Two of these hold the top bridge of a robot's lift above its base, 492 mm apart. The top bearing of the lift's screw floats in the bridge with only 0.5 mm to spare, so that distance must stay within a band of 0.1 mm.

Base and bridge each offer one M8 screw and, 13 mm behind it, one 6 mm dowel. The lift's carriage passes 15 mm ahead of the screw; the rear cover lies 19.5 mm behind it. That cover needs two M4 threads in the rear, 300 and 442 mm up. On one side, three M4 threads for cable clips are wanted, about 180 mm apart.

If the carriage runs into its upper buffers at full speed, each support is pulled with about 7.4 kN, 36.5 mm ahead of its middle. Indoors, under a hood. 600 a year.

A plain bar does the job, so I saw it from 30 × 20 mm flat 6061 and mill only its ends, to 492 ± 0.05 mm.

The 30 mm side points fore and aft, because the buffer's pull bends it that way: 7.4 kN × 36.5 mm is about 270 N m. Bending and pull together make some 110 MPa at the M4 holes, under half of what 6061-T6 yields at. The rear face touches the cover, and 4.5 mm stay free to the carriage.

Each end has an M8 thread, 19 mm deep, and a 6 mm dowel hole, 8 deep. The screw holds and the dowel stops the bar from turning.

The clip threads lie at 70, 246 and 422 mm on one side face. Both posts get them, so there is one part and no left and right. Holes are drilled in a jig, and the bar is anodised.

The part in build123d (millimetres):

```python
"""Lift post. It stands on the base at z = 0; x runs to the rear from the middle of the bar, and the M8 screws lie at x = -4.5.

BASE_Z, CARRIAGE_Z and BRIDGE_Z are heights above the robot's floor; BASE_BACK, POST_X, POST_SCREW_X and POST_DOWEL_X count from the axis of its tool shaft.
"""

import math
from dataclasses import dataclass
from build123d import *

UP, DOWN = (0, 0, 1), (0, 0, -1)
PITCH = {3: 0.5, 4: 0.7, 5: 0.8, 6: 1, 8: 1.25, 10: 1.5, 12: 1.75, 16: 2}
DRILL_POINT = 140
REAM_STOCK = 0.2


@dataclass(frozen=True)
class Holes:
    """A pattern of like holes. They start at `mouths` and run `depth` along `way`."""

    kind: str  # "drill" (through), "flat" (flat-bottomed), "tap" or "ream"
    d: float
    mouths: list
    depth: float
    way: tuple | list = DOWN  # one direction, or one for each mouth
    through: bool = False
    head: tuple = (0, 0)  # counterbore: across, deep
    sink: float = 0  # countersink, across
    fine: float = 0  # pitch, where it isn't the coarse one

    @property
    def pitch(self):
        return self.fine or PITCH[self.d]

    @property
    def pilot(self):
        """The drill that goes before a tap or reamer: diameter, depth."""
        if self.kind == "tap":
            return round(self.d - self.pitch + 0.01, 1), self.depth + 2.5 * self.pitch
        return self.d - REAM_STOCK, self.depth + 1.5

    def each(self):
        ways = self.way if isinstance(self.way, list) else [self.way] * len(self.mouths)
        return [(Vector(mouth), Vector(way)) for mouth, way in zip(self.mouths, ways)]

    def flat(self):
        return [mouth[:2] for mouth in self.mouths]


def slope(degrees):
    return math.tan(math.radians(degrees))


STROKE = 400
NUT_L = 57
NUT_FLANGE_T = 12
BASE_Z = 682
BASE_T = 34
BASE_BACK = 177.5
BASE_TOP = BASE_Z + BASE_T
BEARING_CAP_T = 5
OVERRUN = 5
CRUSH = 10
CARRIAGE_Z = BASE_TOP + BEARING_CAP_T + CRUSH + OVERRUN + NUT_FLANGE_T + STROKE
BRIDGE_Z = CARRIAGE_Z + NUT_L - NUT_FLANGE_T + OVERRUN + CRUSH
POST_A = 30
POST_B = 20
POST_H = BRIDGE_Z - BASE_TOP
POST_X, POST_SCREW_X, POST_DOWEL_X = BASE_BACK - POST_A / 2, BASE_BACK - 19.5, BASE_BACK - 6.5
POST_TAPS = Holes("tap", 8, [(POST_SCREW_X - POST_X, 0, z) for z in (0, POST_H)], 19, [UP, DOWN])
POST_DOWELS = Holes("ream", 6, [(POST_DOWEL_X - POST_X, 0, z) for z in (0, POST_H)], 8, [UP, DOWN])
POST_BACK_TAPS = Holes("tap", 4, [(POST_A / 2, 0, z) for z in (300, POST_H - 50)], 10, (-1, 0, 0))
LEAD_CLIP_SCREW_X = 15
LEAD_CLIP_END = 70
POST_CLIP_TAPS = Holes("tap", 4, [(-LEAD_CLIP_SCREW_X / 2, -POST_B / 2, z) for z in (LEAD_CLIP_END, POST_H / 2, POST_H - LEAD_CLIP_END)], 10, (0, 1, 0))
LOW = (Align.CENTER, Align.CENTER, Align.MIN)
CUT = Mode.SUBTRACT


def half_section(rows):
    """The section of a round piece, from rows of (diameter, z) or (diameter, z, corner radius)."""
    with BuildSketch(Plane.XZ) as section:
        with BuildLine():
            Polyline(*[(row[0] / 2, row[1]) for row in rows], close=True)
        make_face()
        for d, z, radius in (row for row in rows if len(row) == 3):
            fillet(section.vertices().sort_by_distance((d / 2, z, 0))[0], radius)
    return section.sketch


def turn(rows, at=(0, 0), mode=Mode.ADD):
    revolve(Pos(*at) * half_section(rows), Axis((*at, 0), UP), mode=mode)


def turned(rows):
    with BuildPart() as part:
        turn(rows)
    return part.part


def drill(*patterns):
    """Cuts patterns of holes. Blind tapped and reamed holes end in their pilot drill's point."""
    for holes in patterns:
        top = max(holes.head[0], holes.sink, holes.d)
        rows = [(0, 0.2), (top, 0.2)]
        if holes.head[0]:
            rows += [(top, -holes.head[1]), (holes.d, -holes.head[1])]
        if holes.sink:
            rows += [(top, 0), (holes.d, (holes.d - top) / 2)]
        rows.append((holes.d, -holes.depth))
        if holes.kind in ("tap", "ream") and not holes.through:
            d, depth = holes.pilot
            rows += [(d, -holes.depth), (d, -depth), (0, -depth - d / 2 / slope(DRILL_POINT / 2))]
        else:
            rows.append((0, -holes.depth))
        cutter = turned(rows)
        with Locations(*[Plane(mouth, z_dir=-way).location for mouth, way in holes.each()]):
            add(cutter, mode=CUT)


with BuildPart() as post:
    Box(POST_A, POST_B, POST_H, align=LOW)
    drill(POST_TAPS, POST_DOWELS, POST_BACK_TAPS, POST_CLIP_TAPS)

result = post.part
```
